- Clamps a lamp's sheet-metal socket cup against the stem above it, by passing on a locknut's force.
- Datum: the inside of the cup's top, measured down.
- Cup: 0.6 mm steel with a 10.3 mm hole; its neck is 19.8 mm across inside and starts to widen about 5.5 mm down.
- An M10 x 1 threaded tube runs through the middle.
- Locknut: 16 mm across flats, 5 high. Its lower face must lie at 22.4 mm, where the lampholder seats. A spanner has to get round it.
- Load: compression only; the head below weighs about half a kilo.
- Hidden, dry, warm from a 60 W bulb.
- 20,000 a year.

A nut tightened directly on the cup would sit in a 19.8 mm neck, where no spanner fits round 16 mm flats. The spacer carries it down to where the cup is wide. Its length follows: 22.4 less the 5 mm nut is 17.4 mm.

Everything else can be plain. It is steel tube, 14 mm outside with a 1.5 wall, sawn to length and zinc plated. The 11 mm bore slips over the M10 thread with 0.5 to spare all round. The end ring, from 11 to 14 mm, lies wholly outside the cup's 10.3 hole and inside the nut's flats, so both faces bear fully. Steel also keeps the clamp from creeping in the bulb's heat, as a plastic sleeve could.

CAD program (OpenSCAD, mm):

```openscad
// Spacer. Brings the locknut out of the cup's neck, to where a spanner has room.

$fn = 96;

STEM_L = 23;
SHEET = 0.6;
HOLDER_AT = 46;
NUT_H = 5;
SPACER_D = 14;
SPACER_WALL = 1.5;
SPACER_L = HOLDER_AT - NUT_H - STEM_L - SHEET;
outside = SPACER_D;
bore = SPACER_D - 2 * SPACER_WALL;
height = SPACER_L;

linear_extrude(height = height)
    difference() {
        circle(d = outside);
        circle(d = bore);
    }
```
